A removable cover closes one end of a wafer prealigner (200 a year, clean and dry rooms), guards its fan and earths through its joints. Measured in mm inward from the unit's end (x), from its middle line and from the floor, it stands over a base 6.5 thick and laps two side panels, 150 apart outside, in rebates 0.8 deep with M3 threads at x 18, heights 18 and 125, while a top cover, flush at height 138, begins at x 24.5. The fan, 50 square with a 47.2 bore and M3 screws 40 apart, sits 35 right of the middle seen from outside, at height 68; a column 12 x 8 on the middle line travels to x 5.5 and stays when the cover comes off, and the shelf's M4 screws, with 7 mm heads at x 3.2 and 71.8 either side, go in from above.

The shelf screws shape the plan. Corners bevelled by 12 mm pass the screw axes at (12 - 6.4) / √2 = 3.96 mm, which leaves 0.46 mm beside a 7 mm head.

Sheet of 0.8 mm fills the rebates. It is laser-cut DC01 with five plain bends: two on each side for the bevels and one for the top. The top folds in between the sides with a 0.25 mm gap, so no seam needs welding, and a notch at each end of that fold keeps the bend from tearing the sheet. Nickel plating keeps the joints conductive.

The fan blows through 121 holes of 3.4 mm at 4.2 mm pitch. Their area is 121 x 9.08 = 1,100 mm², of which the fan's hub, struts and rim leave some 660 open, and the webs between them are 0.8 mm.

The column's slot is 10 mm wide and open at the cover's inner edge. It leaves 1 mm beside the column and at its end, and 0.59 mm at its corners, and lets the cover slide off endways.

The model, in FreeCAD:

```python
"""Fan cover."""

import math
import FreeCAD as App
import Part
from FreeCAD import Vector

SIDES = (-1, 1)
CLEAR = {2: 2.2, 2.5: 2.7, 3: 3.4, 4: 4.5}
LENGTH, DEPTH, HEIGHT, BEVEL = 275, 150, 138, 12
SHEET, BEND_R = 0.8, 0.8
WALL_TOP = HEIGHT - SHEET
BASE_T = 6.5
PANEL_FACE = 226
SEAM = 0.2
END_SCREW_X, END_SCREW_Z = 119.5, (18, 125)
END_REACH = (LENGTH - PANEL_FACE) / 2 - SEAM
END_FOLD_W, END_GAP = 124.5, 0.25  # an end cover's top is folded in between its sides
END_RELIEF = 2.2  # a notch at each end of that fold
COVER_GAP = 1
SLOT_R = 2
FAN_Y, FAN_Z, GUARD_HOLE, GUARD_PITCH = -35, 68, 3.4, 4.2  # the fan blows 8 m3/h out through 660 mm2 of open guard
FAN_PITCH = 40
FAN_BORE = 47.2
HEAD_TRAVEL = (-101, 10)
LIGHT_X = 5
COLUMN_X = -25
COLUMN_L = 12
HEAD_SLOT_W = 10
HOOD_L = 46
HOOD_NOSE = LIGHT_X + HOOD_L / 2


def both(size, middle=0):
    return middle - size / 2, middle + size / 2


def square(along, across, x=0, y=0):
    return [(x + i * along / 2, y + j * across / 2) for i in SIDES for j in SIDES]


def block(x, y, z):
    return Part.makeBox(x[1] - x[0], y[1] - y[0], z[1] - z[0], Vector(x[0], y[0], z[0]))


def plate(points, z, height):
    """An upright prism on these points."""
    outline = [Vector(x, y, z) for x, y in points]
    return Part.Face(Part.makePolygon(outline + outline[:1])).extrude(Vector(0, 0, height))


def corners(solid, *points):
    """The solid's upright edges at these points."""
    return [e for e in solid.Edges if any(all(math.dist((v.X, v.Y), p) < 0.01 for v in e.Vertexes) for p in points)]


def end_cover_blank():
    """The outer face lies on x = 0 and looks toward +x."""
    reach, y, lean = END_REACH, DEPTH / 2, SHEET * math.tan(math.radians(22.5))
    outer = [(-reach, -y), (-BEVEL, -y), (0, BEVEL - y), (0, y - BEVEL), (-BEVEL, y), (-reach, y)]
    half = [(-reach, y - SHEET), (-BEVEL - lean, y - SHEET), (-SHEET, y - BEVEL - lean)]
    inner = half + [(u, -v) for u, v in half[::-1]]
    fold, side = BEND_R + SHEET, y - SHEET - END_GAP
    slant = y - BEVEL - (SHEET + END_GAP) * math.sqrt(2)
    top = [(-fold, END_FOLD_W / 2), (-fold - SHEET, END_FOLD_W / 2), (-fold - SHEET, slant + fold + SHEET), (slant - side, side), (-reach, side)]

    cover = plate(outer + inner, BASE_T + SEAM, HEIGHT - BASE_T - SEAM)
    cover = cover.makeFillet(fold, corners(cover, *outer[1:5]))
    cover = cover.makeFillet(BEND_R, corners(cover, *inner[1:5]))
    cover = cover.cut(block((-fold, 0), both(END_FOLD_W), (HEIGHT - fold, HEIGHT)))

    # bend reliefs
    for s in SIDES:
        middle = s * (END_FOLD_W + SHEET) / 2
        low, high = both(SHEET, middle)
        shoulder = HEIGHT - END_RELIEF + SHEET / 2
        start, end = Vector(0, low, shoulder), Vector(0, high, shoulder)
        sides = Part.makePolygon([start, Vector(0, low, HEIGHT), Vector(0, high, HEIGHT), end])
        bottom = Part.Arc(end, Vector(0, middle, HEIGHT - END_RELIEF), start).toShape()
        relief = Part.Face(Part.Wire(sides.Edges + [bottom]))
        cover = cover.cut(relief.extrude(Vector(-2 * fold, 0, 0)))

    # the fold
    corner = Vector(-fold, -END_FOLD_W / 2, HEIGHT - fold)
    bend = Part.makeCylinder(fold, END_FOLD_W, corner, Vector(0, 1, 0))
    bend = bend.cut(Part.makeCylinder(BEND_R, END_FOLD_W, corner, Vector(0, 1, 0)))
    bend = bend.common(Part.makeBox(fold, END_FOLD_W, fold, corner))

    # the top, flush with the top cover
    lid = plate(top + [(u, -v) for u, v in top[::-1]], WALL_TOP, SHEET)
    cover = cover.fuse([bend, lid]).removeSplitter()

    screws = [Part.makeCylinder(CLEAR[3] / 2, DEPTH, Vector(END_SCREW_X - LENGTH / 2, -y, z), Vector(0, 1, 0)) for z in END_SCREW_Z]
    return cover.cut(screws)


def guard_holes():
    grid = [((i + j / 2) * GUARD_PITCH, j * GUARD_PITCH * math.sin(math.radians(60))) for i in range(-6, 7) for j in range(-6, 7)]
    return [p for p in grid if math.hypot(*p) <= FAN_BORE / 2]


def head_slot():  # for the column; it runs on past the cover's inner edge, and so is open there
    left, right = COLUMN_X - COLUMN_L / 2 + HEAD_TRAVEL[0], HOOD_NOSE + HEAD_TRAVEL[1]
    x = (-LENGTH / 2 - right - COVER_GAP, -LENGTH / 2 - left + COVER_GAP)
    slot = block(x, both(HEAD_SLOT_W), (WALL_TOP, HEIGHT))
    return slot.makeFillet(SLOT_R, [e for e in slot.Edges if abs(e.Length - SHEET) < 0.01])


cover = end_cover_blank()

# fan guard
holes = [(u, v, GUARD_HOLE) for u, v in guard_holes()]
holes += [(u, v, CLEAR[3]) for u, v in square(FAN_PITCH, FAN_PITCH)]
cover = cover.cut([Part.makeCylinder(d / 2, SHEET, Vector(-SHEET, u - FAN_Y, v + FAN_Z), Vector(1, 0, 0)) for u, v, d in holes])

cover = cover.cut(head_slot())

result = cover.removeSplitter()
Part.show(result)
```
